Four of these carry a small toy car, so 400,000 are needed a year. Each spins freely on a 2 mm steel pin: measured outward from the face of a 4.45 mm boss on the leg, the underside of the pin's 4 mm head is at 8.1 mm, and the floor of the wheel arch lies 0.55 mm behind the boss's face. The arch has a radius of 12.7 mm about the pin, and the bodywork reaches 10.1 mm below the pin's axis and must clear the floor. A child leaning on the car puts up to 25 N on one wheel, and a safety test pulls it outward against the pin's head with 90 N.

The arch and the floor leave a narrow choice of diameter. At 24 mm, the tyre clears the arch by 0.7 mm and lifts the bodywork 1.9 mm off the floor.

Black ABS, injection moulded along the axle, makes tyre and hub in one piece. A solid disc 8.4 mm wide would sink and cool slowly, so the wheel is hollow from behind: a tyre wall about 1.5 mm thick, a hub and a thin web between them.

The hub is 7.6 mm long, which leaves 0.5 mm of end play between boss and head. Its bore is 2.3 mm, for 0.3 mm of clearance. Under 25 N the bore sees 25 ÷ (2 × 7.6) = 1.6 MPa. The face is dished, so the pin's head sits mostly inside it.

Six small spokes and three lugs decorate the face. The 24 tread cuts run out over the outer shoulder, so they leave the mould in a straight pull without slides.

The model, in CadQuery:

```python
"""Wheel. A hollow tyre with a dished hub; three lugs on its face, and tread cuts round its shoulder."""

import math
import cadquery as cq

DRAFT = 1
WHEEL_PIN = (2, 16, 4, 0.8)
PIN_PLAY = 0.3
WHEEL_D = 24
WHEEL_WIDE = 8.4
HUB_LONG = 7.6
WHEEL_FACE = [(7.9, 10.3), (7.9, 9.4), (WHEEL_WIDE, 9.1), (WHEEL_WIDE, 5.9), (6, 5.4), (6, 4.7), (6.7, 4.55), (6.7, 3.75), (6, 3.6), (6, 2.9), (HUB_LONG, 2.6)]
WHEEL_BACK = [(0, 2.3), (4.6, 2.45), (4.6, 6.5), (6.7, 7.2), (6.7, 9.2), (5.6, 10.3), (0, 10.5)]
TREADS, TREAD_DEEP, SPOKES, RIM_LUGS = 24, 0.45, 6, 3


def slope(angle):
    return math.tan(math.radians(angle))


def polyhedron(rings):
    """A solid bounded by flat faces with these corners."""
    faces = [cq.Face.makeFromWires(cq.Wire.makePolygon(ring, close=True)) for ring in rings]
    return cq.Workplane(obj=cq.Solid.makeSolid(cq.Shell.makeShell(faces)))


def around(body, count):
    """Copies of a body, evenly spaced about the axle."""
    return [body.rotate((0, 0, 0), (1, 0, 0), 360 / count * k) for k in range(count)]


r, bore = WHEEL_D / 2, (WHEEL_PIN[0] + PIN_PLAY) / 2
wheel = (
    cq.Workplane("XY")
    .polyline([*WHEEL_FACE, (HUB_LONG, bore), (0, bore), *WHEEL_BACK, (0, r), (6.2, r - 0.12)])
    .radiusArc(WHEEL_FACE[0], 1.8)
    .close()
    .revolve(360, (0, 0, 0), (1, 0, 0))
)

# The lug's outline is given at its top; its drafted sides widen towards the foot
lug_foot = 7.5
lug_high = WHEEL_WIDE - 0.05 - lug_foot
lug = (
    cq.Workplane("YZ")
    .workplane(offset=lug_foot)
    .polyline([(8.8, -2.4), (9.9, -1.7), (10, 0), (9.9, 1.7), (8.8, 2.4)])
    .close()
    .offset2D(lug_high * slope(DRAFT), "intersection")
    .extrude(lug_high, taper=DRAFT)
)
spoke = cq.Workplane("YZ").workplane(offset=5.5).center(4.2, 0).rect(3, 1).extrude(1)

# The tread cut widens and deepens towards the face of the wheel
sections = [(3.6, r - 0.2, 0.1), (6.4, r - 0.12 - TREAD_DEEP, 0.5), (8.2, r - 1.5, 0.7)]
a, b, c = [(x, low, -wide) for x, low, wide in sections]
d, e, f = [(x, r + 1, -wide) for x, low, wide in sections]
a2, b2, c2 = [(x, low, wide) for x, low, wide in sections]
d2, e2, f2 = [(x, r + 1, wide) for x, low, wide in sections]
tread = polyhedron([
    (a, c, c2, a2),  # floor
    (d, e, f, f2, e2, d2),  # top
    (a, d, d2, a2), (c, f, f2, c2),  # ends
    (a, b, c), (a, b, e, d), (b, c, f, e),  # sides
    (a2, b2, c2), (a2, b2, e2, d2), (b2, c2, f2, e2),
])

for body in around(lug, RIM_LUGS) + around(spoke, SPOKES):
    wheel = wheel.union(body)
for body in around(tread, TREADS):
    wheel = wheel.cut(body)

result = wheel
```
